We need the driven member of a ratchet wrench, 6,000 a year. It carries 1,412 N m at proof from a pawl at its rim to a male square, ISO 1174-1 size 20, pointing down. Clicks may be 6° apart at most; the pawls will be cut to suit your teeth.

Heights are from the handle's centreline, on the drive axis:

- Housing: 41.4 mm pocket from −8 to +12, then a 36 mm bore up to +17.
- Cover: 28 mm bore from −8 to −14, sealed by a 26 × 1 mm O-ring.
- Release pin, inserted from above: button 23.6 mm, underside at +14.5; stem 7.35 mm; retaining rim 9 mm across, rolled out once the pin is in, its upper face at −32.7. It moves down 4 mm.
- Pin spring: 13 mm outside, 19 mm long under the button.
- Socket ball: 7 mm, centre at −26.5 and 7.2 mm off axis, resting on the stem. It must not fall out.

Expect grease inside, rain and grit outside.

Teeth, journals and square are one 42CrMo4 forging, hardened to about 50 HRC. Sixty-six teeth of module 0.6 click every 5.45° and fit the pocket at 40.8 mm across.

Both journals, 35.85 and 27.85 mm, are smaller than the 38.1 mm tooth root circle, so a hob can run out past them. Undercuts at the shoulders let the journals be ground up to the teeth, and the lower one also holds the O-ring with 12 % squeeze.

The upper journal has no seal as drawn, so rain and grit can reach the teeth through its 0.075 mm gap. Before the gear is made, the upper undercut must grow to 0.8 mm radius with a floor 34.24 mm across, to hold a 34 × 1 mm O-ring, and the housing's 36 mm bore needs a 0.2 mm lead at +12.

The stepped bore takes button, spring and stem. A floor at +10.5 stops the button after 4 mm, and a 9.4 mm counterbore in the square's end gives the rim room. The ball hole is 7.2 mm inside with a 6.6 mm mouth, cut before hardening, so the ball enters from the bore and stays in.

A 1 mm radius eases the square's root. Even a solid 19 mm square sees 990 MPa of shear at proof torque, above yield, so a slight set is expected. The finish is blackened.

The part in FreeCAD (millimetres):

```python
"""Gear."""

import math

import FreeCAD as App
import Part
from FreeCAD import Vector

TOP = 17
HUB_D, PLAY = 36, 0.1
CEILING = 12
COVER_Z = -8
JOURNAL_D = 28
SEAL_CORD, SEAL_SQUEEZE, SEAL_GROOVE_R = 1, 0.12, 0.8  # the seal lies in the gear's journal, and is squeezed radially
TEETH, MODULE, FLANK, UNDERCUT_R = 66, 0.6, 25, 0.6
SQUARE, SQUARE_D, SQUARE_L, SQUARE_CHAMFER, SQUARE_ROOT, SHOULDER_Z = 19, 25, 21, 2, 1, -16.5
BALL_D, BALL_Z = 7, SHOULDER_Z - 10
MOUTH_D = 6.6  # the lip that keeps the ball in is undercut before hardening, not staked after it
BUTTON_D, BUTTON_Z, BUTTON_T = 24, 19.5, 5
PIN_D = 7.5
SPRING_BORE = 14
SPRING_Z = -4.5
PRESS = 4
RIM_T = 0.8
RIM_ROOM = 9.4
PITCH_R = TEETH * MODULE / 2
TIP_CIRCLE, ROOT_CIRCLE = PITCH_R + MODULE, PITCH_R - 1.25 * MODULE
GEAR_TOP, GEAR_BOTTOM = CEILING - PLAY, COVER_Z + PLAY
HUB_R, JOURNAL_R = (HUB_D - 1.5 * PLAY) / 2, (JOURNAL_D - 1.5 * PLAY) / 2
SEAL_Z, SEAL_FLOOR = GEAR_BOTTOM - SEAL_GROOVE_R, JOURNAL_D / 2 - SEAL_CORD + SEAL_SQUEEZE
UNDERCUTS = [(SEAL_FLOOR + SEAL_GROOVE_R, SEAL_Z, SEAL_GROOVE_R), (HUB_R, GEAR_TOP + UNDERCUT_R, UNDERCUT_R)]  # radius, z, size
SQUARE_END = SHOULDER_Z - SQUARE_L
PIN_R, PIN_END = (PIN_D - 1.5 * PLAY) / 2, SQUARE_END + PRESS
BALL_Y = PIN_R + BALL_D / 2
LIP_Y = BALL_Y + 2 * PLAY + math.sqrt(BALL_D**2 - MOUTH_D**2) / 2
BUTTON_SEAT = BUTTON_Z - BUTTON_T - PRESS


def polar(r, angle):
    return r * math.cos(math.radians(angle)), r * math.sin(math.radians(angle))


def rounded(corners):
    """A face in the XZ plane through (x, z) or, at a right angle, (x, z, blend radius)."""
    points = [Vector(c[0], 0, c[1]) for c in corners]
    stops, arcs = [], []
    for i, corner in enumerate(points):
        if len(corners[i]) == 3:
            r = corners[i][2]
            back = (points[i - 1] - corner).normalize()
            ahead = (points[(i + 1) % len(points)] - corner).normalize()
            start, end = corner + back * r, corner + ahead * r
            middle = corner + (back + ahead) * (r * (1 - math.sqrt(0.5)))
            stops.append((start, end))
            arcs.append([Part.Arc(start, middle, end).toShape()])
        else:
            stops.append((corner, corner))
            arcs.append([])
    edges = []
    for i, arc in enumerate(arcs):
        edges += [Part.LineSegment(stops[i - 1][1], stops[i][0]).toShape()] + arc
    return Part.Face(Part.Wire(edges))


def tooth_half(r):
    """Half the thickness of a gear tooth at radius r."""
    return math.pi * MODULE / 4 + (PITCH_R - r) * math.tan(math.radians(FLANK))


def gear_profile():
    """The turned outside of the gear, from the square's end to the hub: radius, z."""
    hub, journal, square = HUB_R, JOURNAL_R, SQUARE_D / 2
    return [(square - 2 * SQUARE_CHAMFER, SQUARE_END), (square, SQUARE_END + SQUARE_CHAMFER), (square, SHOULDER_Z, 0.8), (journal - 0.4, SHOULDER_Z),
            (journal, SHOULDER_Z + 0.4), (journal, GEAR_BOTTOM), (TIP_CIRCLE, GEAR_BOTTOM), (TIP_CIRCLE, GEAR_TOP), (hub, GEAR_TOP), (hub, TOP - 0.4), (hub - 0.4, TOP)]


profile = rounded([(PIN_D / 2, PIN_END + RIM_T), (RIM_ROOM / 2, PIN_END + RIM_T), (RIM_ROOM / 2, SQUARE_END), *gear_profile(),
                   (BUTTON_D / 2, TOP), (BUTTON_D / 2, BUTTON_SEAT, 0.5), (SPRING_BORE / 2, BUTTON_SEAT), (SPRING_BORE / 2, SPRING_Z), (PIN_D / 2, SPRING_Z)])
# Undercuts where the journals meet the teeth; the lower one holds the seal
for r, z, size in UNDERCUTS:
    circle = Part.makeCircle(size, Vector(r, 0, z), Vector(0, 1, 0))
    profile = profile.cut(Part.Face(Part.Wire(circle)))
gear = profile.Faces[0].revolve(Vector(0, 0, 0), Vector(0, 0, 1), 360)

# Teeth; their hobbed involute flanks are drawn straight
flank = [(r, math.degrees(tooth_half(r) / r)) for r in (ROOT_CIRCLE, TIP_CIRCLE)]
tooth = [(r, -a) for r, a in flank] + flank[::-1]
outline = [Vector(*polar(r, a + k * 360 / TEETH), GEAR_BOTTOM) for k in range(TEETH) for r, a in tooth]
toothed = Part.Face(Part.makePolygon(outline + outline[:1])).extrude(Vector(0, 0, GEAR_TOP - GEAR_BOTTOM))
gaps = Part.makeCylinder(TIP_CIRCLE + 1, GEAR_TOP - GEAR_BOTTOM, Vector(0, 0, GEAR_BOTTOM)).cut(toothed)
gear = gear.cut(gaps)

flat = rounded([(SQUARE / 2, SQUARE_END), (SQUARE_D, SQUARE_END), (SQUARE_D, SHOULDER_Z), (SQUARE / 2, SHOULDER_Z, SQUARE_ROOT)])
flat = flat.translated(Vector(0, -SQUARE_D, 0)).extrude(Vector(0, 2 * SQUARE_D, 0))
for angle in (0, 90, 180, 270):
    gear = gear.cut(flat.rotated(Vector(0, 0, 0), Vector(0, 0, 1), angle))

# Ball hole, wider behind its mouth
ball_axis = Vector(0, 0, BALL_Z), Vector(0, -1, 0)
gear = gear.cut(Part.makeCylinder(MOUTH_D / 2, SQUARE, *ball_axis))
gear = gear.cut(Part.makeCylinder(BALL_D / 2 + PLAY, LIP_Y, *ball_axis))

result = gear.removeSplitter()
Part.show(result)
```
